This pinion takes the torque of a small servo motor to the wheel that turns a robot's forearm. The motor's flange is the datum; its shaft measures 14 × 25 mm, with a 5 mm key and an M5 thread in the end. The wheel has 96 teeth of module 1.25, lies 17 to 29 mm from the flange and floats 0.5 mm along its axis, which is 75 mm from the motor's. Machined seats in a casting fix that distance, and it can't be adjusted. Motor and pinion go in together through a 36 mm hole, and the reducer's own gears start 44 mm out. Expect 2.4 N m, 7.2 at peak, and 4,250 rpm in grease. A further 25:1 reduction follows the wheel. The robot has one, and 300 robots are built a year.

With 75 mm between axes the pinion needs 2 × 75 / 1.25 − 96 = 24 teeth. Its tip diameter is then 32.5 mm, which passes the 36 mm hole with 1.75 mm to spare on each side. The teeth run from 16 to 31 mm and cover the wheel wherever it floats.

Because the axes can't be adjusted, I thin the teeth by 0.08 mm so that a short centre distance doesn't jam the mesh. At the forearm that is only 0.08 / 60 / 25 rad, about 0.05 mrad.

The hub is 26 mm across, below the tooth root, so the hob passes over it freely. The bore stops at the shaft's end, leaving a 6 mm web through which an M5 screw clamps the pinion to the shaft. Case-hardened 16MnCr5 resists wear at this speed; the bore and the tooth flanks are ground after hardening.

The part in build123d (millimetres):

```python
"""J4 pinion."""

import math
from functools import cache
from types import SimpleNamespace as Sizes
from build123d import *

CLEARANCE = {3: 3.4, 4: 4.5, 5: 5.5, 6: 6.6, 8: 9, 10: 11, 12: 13.5, 16: 17.5}
KEY = {12: (4, 4, 1.8), 14: (5, 5, 2.3), 22: (6, 6, 2.8), 35: (10, 8, 3.3)}  # DIN 6885: width, height, depth in the hub


def polar(radius, angle):
    return radius * math.cos(math.radians(angle)), radius * math.sin(math.radians(angle))


def moved(plane, *steps):
    """The plane after shifts and turns in its own axes."""
    place = plane.location
    for step in steps:
        place = place * step
    return Plane(place)


MOTOR_4 = Sizes(name="AC servo motor 80 frame 400 V 750 W 2.4 N m, 24 V brake, absolute encoder", frame=80, pilot=70, pilot_h=3, circle=90, screw=5, flange=8,
                shaft=14, shaft_l=25, end_screw=5, body=134, cap=78, cap_l=24, sockets=[(108, 16, 50, 0), (146, 14, 49, 0)], torque=2.4, grams=3300)
BACKLASH = 0.02  # only a default: this pinion's teeth are thinned by OFFSET_BACKLASH instead; the flanks are ground to that after hardening, which is no step here
OFFSET_BACKLASH = 0.08
PINION_4 = Sizes(motor=MOTOR_4, module=1.25, teeth=24, start=4, hub=26, hub_to=16, neck=26, face=(16, 31), backlash=OFFSET_BACKLASH)
RELIEF, NECK_ROUND = 4, 2.5
ADD = Mode.ADD
CUT = Mode.SUBTRACT


def outline(corners):
    """A sketch through (u, v) or (u, v, corner radius)."""
    with BuildSketch() as sketch:
        Polygon(*[c[:2] for c in corners], align=None)
        for u, v, *radius in corners:
            if radius:
                fillet(sketch.vertices().sort_by_distance((u, v, 0))[0], radius[0])
    return sketch.sketch


def oblong(u0, u1, v0, v1, radius=0):
    return outline([(u, v, radius) if radius else (u, v) for u, v in ((u0, v0), (u1, v0), (u1, v1), (u0, v1))])


def discs(diameter, spots=((0, 0),), bore=0):
    with BuildSketch() as sketch:
        with Locations(*spots):
            Circle(diameter / 2)
            if bore:
                Circle(bore / 2, mode=CUT)
    return sketch.sketch


def prism(sketch, start, end, plane=Plane.XY, mode=ADD, draft=0):
    """Extrudes the sketch between two heights over the plane, narrowing toward the end by the draft."""
    if end < start:
        sketch, plane, start, end = sketch.mirror(Plane.XZ), moved(plane, Rot(180, 0, 0)), -start, -end
    faces = [plane.offset(start) * (f if f.normal_at().Z > 0 else -f) for f in sketch.faces()]
    extrude(faces, end - start, taper=draft, mode=mode)


def turned(profile, plane=Plane.XY, mode=ADD):
    """Revolves a half section of (radius, height) about the plane's z."""
    sketch = outline(profile) if isinstance(profile, list) else profile
    revolve(moved(plane, Rot(90, 0, 0)) * sketch, Axis(plane.origin, plane.z_dir), mode=mode)


@cache
def gear_outline(module, teeth, backlash=BACKLASH):
    """Involute teeth of 20 degrees, the first on +x."""
    pitch = module * teeth / 2
    base, root, tip = pitch * math.cos(math.radians(20)), pitch - 1.25 * module, pitch + module
    involute = lambda r: math.degrees(math.sqrt(max(r * r / base ** 2 - 1, 0)) - math.acos(min(base / r, 1)))
    half = lambda r: 90 / teeth - math.degrees(backlash / 2 / pitch) + involute(pitch) - involute(r)
    foot, step, edges = max(base, pitch - module), 360 / teeth, []
    flank, flare = (foot, (foot + tip) / 2, tip), half(foot) + math.degrees(0.15 * module / root)
    for a in (k * step for k in range(teeth)):
        edges += [Edge.make_line(polar(root, a - flare), polar(foot, a - half(foot))),
                  Edge.make_three_point_arc(*[polar(r, a - half(r)) for r in flank]),
                  Edge.make_three_point_arc(polar(tip, a - half(tip)), polar(tip, a), polar(tip, a + half(tip))),
                  Edge.make_three_point_arc(*[polar(r, a + half(r)) for r in reversed(flank)]),
                  Edge.make_line(polar(foot, a + half(foot)), polar(root, a + flare)),
                  Edge.make_three_point_arc(polar(root, a + flare), polar(root, a + step / 2), polar(root, a + step - flare))]
    return Face(Wire(edges))


def cut_teeth(module, teeth, start, end, backlash=BACKLASH):
    prism(discs(module * (teeth + 4)).cut(gear_outline(module, teeth, backlash)), start, end, mode=CUT)


def keyway(shaft):
    return oblong(0, shaft / 2 + KEY[shaft][2], -KEY[shaft][0] / 2, KEY[shaft][0] / 2)


def pinion_profile(p):
    hub, neck, tip = p.hub / 2, p.neck / 2, p.module * (p.teeth / 2 + 1)
    waist = [(hub, p.hub_to - 2), (hub - 2, p.hub_to), (neck, p.hub_to, NECK_ROUND), (neck, p.face[0], NECK_ROUND)] if p.neck < p.hub else [(hub, p.face[0])]
    return [(0, p.start), (hub - 0.5, p.start), (hub, p.start + 0.5), *waist, (tip, p.face[0]), (tip, p.face[1]), (0, p.face[1])]


def pinion_bore(p):
    """Seat of the motor shaft, with the groove in which the keyway runs out."""
    r, end, groove = p.motor.shaft / 2, p.motor.shaft_l, p.motor.shaft / 2 + KEY[p.motor.shaft][2] + 0.6
    return [(0, p.start), (r + 0.5, p.start), (r, p.start + 0.5), (r, end - RELIEF), (groove, end - RELIEF), (groove, end), (0, end)]


def pinion_teeth(p):
    """On a neck, the gaps run out through its fillet."""
    return p.face[0] - NECK_ROUND * (p.neck < p.hub), p.face[1]


p = PINION_4

with BuildPart() as gear:
    turned(pinion_profile(p))
    cut_teeth(p.module, p.teeth, *pinion_teeth(p), p.backlash)
    turned(pinion_bore(p), mode=CUT)
    prism(discs(CLEARANCE[p.motor.end_screw]), p.start, p.face[1], mode=CUT)
    prism(keyway(p.motor.shaft), p.start, p.motor.shaft_l - RELIEF, mode=CUT)

result = gear.part
```
